When a tug couples to its cart, a raised pin comes in from behind and stops against a jaw. A hook must let it pass, then drop and hold it in braking.

Origin: the coupled pin's axis at the underside of a 4 mm steel channel; x ahead, y up.
- Pin: 35 mm in diameter, top at y = -6 with a 2 mm chamfer.
- Pivot: a 12 mm dowel at (43, -29) in a fork 21 mm wide. A wall from x = 18.5 to 28.5, with its top at y = -15, can serve as a rest.
- The channel has a window 40 mm wide from x = -50 to 50, through which the hook may swing up.
- Braking load: 3.2 kN, pin against hook, toward the rear.
- It must close by itself and open with less than 10 N along the floor, as an empty cart rolls away at 25 N.
- It can be lifted by hand from above.
- 100 a year.

Gravity closes it, so there is no spring to fail. The hook is one flat profile, laser-cut from 20 mm S355, with only the 12.2 mm eye drilled.

The arm passes 3 mm above the pin. Its tooth hangs down to y = -22, with the holding face at x = -22, which leaves 4.5 mm behind the pin. The rear of the tooth is a 40° ramp that the arriving pin climbs. The hook's weight gives 0.12 N m, so the lift takes about 2 N at the tooth and under 3 N along the floor.

The pin bears on the face at about y = -15, which is 14 mm above the pivot. Braking therefore turns the hook down onto its rest and can't open it. The arm is 14 mm deep. With the force 19 mm below its middle it sees 61 N m, about 105 MPa with the tension. The window's front edge stops the hook at 20° of lift.

The model, in CadQuery:

```python
"""Catch hook. The passing pin lifts it by its ramp, and it falls in behind. It turns below its tooth, so that the braking cart draws it shut. x runs ahead, y up; z = 0 is its left side, 10 mm from the pin's axis."""

import math
import cadquery as cq

GAP = 1
PIN_D = 35
SOCKET_PLATE = (136, 120, 15)
JAW_Y = PIN_D / 2 + GAP
HOOK_T, HOOK_PIVOT, HOOK_EYE, HOOK_PIN_D, HOOK_LIFT, HOOK_WINDOW = 20, (43, -29), 11, 12, 20, (40, 100, 10)
HOOK_FACE_Y, HOOK_DEPTH, HOOK_LAND, HOOK_RAMP, HOOK_THROAT, HOOK_ARM = -22, 22, 3, 40, 3, 14


def polar(radius, angle):
    return radius * math.cos(math.radians(angle)), radius * math.sin(math.radians(angle))


pivot, stop, crown = cq.Vector(HOOK_PIVOT), cq.Vector(HOOK_WINDOW[1] / 2, 0) - cq.Vector(HOOK_PIVOT), HOOK_ARM - HOOK_THROAT
lean = math.degrees(math.asin(HOOK_EYE / stop.Length) - math.atan2(stop.x, stop.y)) + HOOK_LIFT
neck, back, heel = pivot - cq.Vector(HOOK_EYE, 0), pivot + cq.Vector(polar(HOOK_EYE, lean)), JAW_Y + 2.5
toe = HOOK_FACE_Y - HOOK_LAND
nose = toe - (HOOK_DEPTH - HOOK_THROAT) / math.tan(math.radians(HOOK_RAMP))

hook = (
    cq.Workplane("XY")
    .moveTo(neck.x, neck.y)
    .threePointArc((pivot.x, pivot.y - HOOK_EYE), (back.x, back.y))
    .lineTo(back.x - (crown - back.y) * math.tan(math.radians(lean)), crown)
    .lineTo(nose, crown)
    .lineTo(nose, -HOOK_THROAT)
    .lineTo(toe, -HOOK_DEPTH)
    .lineTo(HOOK_FACE_Y, -HOOK_DEPTH)
    .lineTo(HOOK_FACE_Y, -HOOK_THROAT)
    .lineTo(heel, -HOOK_THROAT)
    .lineTo(heel, -SOCKET_PLATE[2])
    .lineTo(neck.x, -SOCKET_PLATE[2])
    .close()
    .extrude(HOOK_T)
    .edges("|Z")
    .filter(lambda e: e.Center().y > -HOOK_THROAT - GAP)
    .fillet(3)
    .faces(">Z")
    .workplane(origin=(*HOOK_PIVOT, HOOK_T))
    .hole(HOOK_PIN_D + 0.2)
)

result = hook
```
